This plate is the backbone of a small quadcopter and joins its four arms, circuit boards, camera supports and upper deck. From the frame's centre, with x right and y rearward, M2 board screws stand at (±10, ±10) mm and M2.5 arm screws at (±16.5, ±15.3) mm, on arms 8.8 mm wide that lie under the plate at 39° to x; both sets come up from below, and the owner must be able to undo the arm screws from below alone, with a hex key. M2.5 posts stand at (±9.1, −47.9), (0, −19.7) and (±6.5, 38.2) mm, and upright camera supports 1.5 mm thick at x = ±10.25 mm have 3.75 mm long tabs centred at y = −39.2 and −29.2 mm. A hard landing puts 20 N on one arm, 45 mm beyond its screw; 3,000 plates are needed a year for outdoor use.

The plate has to locate the arms, so its hole positions matter more than its outline. I rout it from 2 mm carbon-epoxy laminate with 0/90 plies, which needs no tooling. It conducts, so the boards stand clear of it on 5 mm spacers.

Four squared ears cover the arm roots and reach about 4.6 mm past the arm screws, so an arm that is pushed up bears on the ear rather than on its screw alone. Each ear has a 4.2 mm seat with a chamfered mouth for an M2.5 press nut. The nut goes in from above, so the screw pulls it tighter and needs no spanner. Its 1.6 mm shank stays inside the 2 mm sheet, clear of the arm.

The board holes are 2.05 mm, a close fit, because those screws also align the arms. Post holes are 2.7 mm, with clearance. Round-ended slots of 4.7 x 1.7 mm centre the camera tabs. Windows lighten nose and tail. In the landing, an arm that levers between its board screw and the ear's edge presses on that edge with 20 x 53.4 / 13 = 82 N. At the nut, 4.6 mm further in, this makes 380 N·mm on the 5.8 mm of sheet left beside the seat, or about 98 MPa. Phenolic laminate breaks at roughly 100 to 150 MPa, too close for a knock outdoors; the carbon sheet bears 600 MPa along its plies, but less at the arms' 39°. The ears' strength in the landing is to be tested.

The model, in CadQuery:

```python
"""Main plate."""

import math
import cadquery as cq

PLATE_T = 2.0  # top and main plates
THIN_T = 1.5  # clamp plate and camera plates
CORNER_R = 0.6  # the sharpest inside corner of a window
STACK_THREAD = 2.0
FRAME_HOLE = 2.7
M2_CLOSE_HOLE = 2.1
FIT = 0.05  # play of all that locates an arm or a camera plate
STACK_FIT_HOLE = STACK_THREAD + FIT
NUT_SEAT = 4.2
LEAD_IN = 0.3
STACK = 20.0  # the 20 x 20 mm pattern of flight controllers and speed controllers
ARM_ANGLE = 39.0  # from the cross axis: a slightly wide X
ARM_SCREW_AT = 8.4
STANDOFFS = [(-9.1, -47.9), (9.1, -47.9), (0, -19.7), (-6.5, 38.2), (6.5, 38.2)]
SPARE_HOLES = [(10.2, -20.4), (8.2, 21.2)]  # M2 clearance
CAMERA_W = 19.0  # the standard width of a micro FPV camera; the front standoffs, 14.2 apart, pass the 14 mm barrel of its M12 lens
CAMERA_X = CAMERA_W / 2 + THIN_T / 2  # middle of a camera plate
TAB_Y, TAB_PITCH, SLOT_L, SLOT_W = -34.2, 10.0, 4.7, 1.7  # round-ended slots for the camera plates' tabs
KITE = [(0, -3.4, 1), (3.7, 0, CORNER_R), (0, 7.7, CORNER_R)]
NOSE = [(0, -55.1, 3), (5.7, -52.1, 1), (7.2, -52.8, 1.5), (11.5, -50.9, 2), (13.4, -18.7, 1.6)]
EAR = [(13.5, 5.7, 5), (23.1, 14.3, 3.6), (17.2, 21.8, 0.9)]  # rear right; the front ones are its mirror image
TAIL = [(12.4, 18.4, 2), (10.1, 26.0, 10), (9.0, 36.0, 6), (9.5, 39.6, 2.5), (6.6, 41.8, 2), (4.3, 41.4, 1), (2.9, 37.5, 2.8)]
MAIN_CHEVRON = [(0, -49.4, 0.8), (4.7, -45.3, 1.5), (5.9, -36.3, CORNER_R), (0, -41.2, 0.4)]
MAIN_KITES_Y = [-33.3, 14.6, 28.5]
VENT_D, VENT_PITCH = 5.0, 10.0  # four holes under the stack


def rounded(corners):
    """The outline inside a ring of corners (x, y, radius)."""
    points = [cq.Vector(x, y, 0) for x, y, _ in corners]
    outline = cq.Workplane("XY")
    for i, (_, _, r) in enumerate(corners):
        corner = points[i]
        back = (points[i - 1] - corner).normalized()
        ahead = (points[(i + 1) % len(points)] - corner).normalized()
        half_angle = back.getAngle(ahead) / 2
        reach = r / math.tan(half_angle)  # from the corner to the ends of its arc
        start = corner + back * reach
        middle = corner + (back + ahead).normalized() * (r / math.sin(half_angle) - r)
        end = corner + ahead * reach
        outline = outline.lineTo(start.x, start.y) if i else outline.moveTo(start.x, start.y)
        outline = outline.threePointArc((middle.x, middle.y), (end.x, end.y))
    return outline.close()


def both_sides(half):
    """The corners of a right half, and back along its mirror image."""
    return [*half, *[(-x, y, r) for x, y, r in reversed(half) if x]]


def both_ends(corners):
    """Corners on the side of +y, after their mirror images."""
    return [*[(x, -y, r) for x, y, r in reversed(corners) if y], *corners]


def pairs(points):
    return [(side * x, y) for x, y in points for side in (-1, 1)]


def on_arms(along):
    """The four places that lie this far out from the stack screws."""
    x = STACK / 2 + along * math.cos(math.radians(ARM_ANGLE))
    y = STACK / 2 + along * math.sin(math.radians(ARM_ANGLE))
    return pairs([(x, -y), (x, y)])


STACK_SCREWS = on_arms(0)
ARM_SCREWS = on_arms(ARM_SCREW_AT)
TAB_SLOTS = pairs([(CAMERA_X, TAB_Y - TAB_PITCH / 2), (CAMERA_X, TAB_Y + TAB_PITCH / 2)])


def shared_openings():
    """Standoff holes, spare holes and the slots for the camera plates."""
    return (
        cq.Workplane("XY")
        .pushPoints(STANDOFFS)
        .circle(FRAME_HOLE / 2)
        .pushPoints(pairs(SPARE_HOLES))
        .circle(M2_CLOSE_HOLE / 2)
        .pushPoints(TAB_SLOTS)
        .slot2D(SLOT_L, SLOT_W, 90)
    )


plate = rounded(both_sides([*NOSE, *both_ends(EAR), *TAIL])).extrude(PLATE_T)
plate = plate.cut(shared_openings().extrude(PLATE_T))
plate = plate.cut(rounded(both_sides(MAIN_CHEVRON)).extrude(PLATE_T))
kite = rounded(both_sides(KITE)).extrude(PLATE_T)
for y in MAIN_KITES_Y:
    plate = plate.cut(kite.translate((0, y, 0)))

plate = (
    plate.faces(">Z")
    .workplane(origin=(0, 0, 0))
    .rarray(VENT_PITCH, VENT_PITCH, 2, 2)
    .hole(VENT_D)
    .pushPoints(STACK_SCREWS)
    .hole(STACK_FIT_HOLE)
    .pushPoints(ARM_SCREWS)  # seats of the press nuts
    .cskHole(NUT_SEAT, NUT_SEAT + 2 * LEAD_IN, 90)
)

result = plate
```
